Twelve of these carry the torque of two orbiting gear planets into the output flange of a rotary table. Measure from the flange's rear face, backwards.

The flange has 10 mm holes, 8 deep, on an 82 mm circle. A loose bush with a 10 mm bore, 31 mm long, turns on each pin in oil. The planets push on the bush at 7 mm and at 24 mm, never both on one pin at a time: 2.0 kN and 1.24 kN at peak torque, and about twice that in an emergency stop. From 31.5 to 34 mm the far end stands in a pocket of a ring that ties all twelve. An M5 screw from behind passes along the pin's axis into the flange and clamps that ring.

The gear may have no more than 3 arcmin of play, so fits matter. With 300 tables a year, that makes 3,600 pins.

The bush runs directly on the pin, so the surface must be hard and round: 100Cr6, turned and drilled from bar, hardened and ground.

Length follows from the neighbours: 8 in the flange, 31.5 free and 2.5 in the ring make 42 mm. The ground outside has two sizes. The first 8 mm are 10.02 mm, a 0.02 press in the flange; the rest is 9.992 mm, which gives the bush 0.008 mm of play.

A 5.5 mm bore lets the M5 screw through and costs little stiffness, since it removes metal near the axis. The section modulus is still 89 mm³. Even if the tie ring did nothing, the far planet would bend the pin with 2 × 1,240 × 24/89 = 670 MPa at the flange in an emergency stop, which this steel bears once hardened.

Both ends have 0.5 mm chamfers, to start the press fit and to enter the pocket.

CAD program (build123d, mm):

```python
"""Drive pin, built from its far end: z runs forwards, and the flange's rear face is at z = 34."""

from build123d import *

EDGE = 0.5
ROOT_R = 0.5
CLEARANCE = {3: 3.4, 5: 5.5, 6: 6.6, 8: 9}  # ISO 273
PIN_PLAY = 0.008
PIN_M = 5
PIN_D, PIN_L, PIN_SEAT, PIN_PRESS = 10, 42, 8, 0.02
ROOT = "root"
PIN_OUT = [(PIN_D + PIN_PRESS, PIN_L, EDGE), (PIN_D + PIN_PRESS, PIN_L - PIN_SEAT), (PIN_D - PIN_PLAY, PIN_L - PIN_SEAT), (PIN_D - PIN_PLAY, 0, EDGE)]
PIN_IN = [(CLEARANCE[PIN_M], PIN_L), (CLEARANCE[PIN_M], 0)]


def half_section(outside, bore=None):
    """The sketch that a turned piece is revolved from."""
    corners = [*(bore or [(0, outside[0][1]), (0, outside[-1][1])]), *reversed(outside)]
    with BuildSketch(Plane.XZ) as section:
        Polygon(*[(d / 2, z) for d, z, *_ in corners], align=None)
        for d, z, *edge in corners:
            corner = section.vertices().sort_by_distance((d / 2, z, 0))[0]
            if edge == [ROOT]:
                fillet(corner, ROOT_R)
            elif edge:
                chamfer(corner, edge[0])
    return section.sketch


with BuildPart() as pin:
    revolve(half_section(PIN_OUT, PIN_IN), Axis.Z)

result = pin.part
```
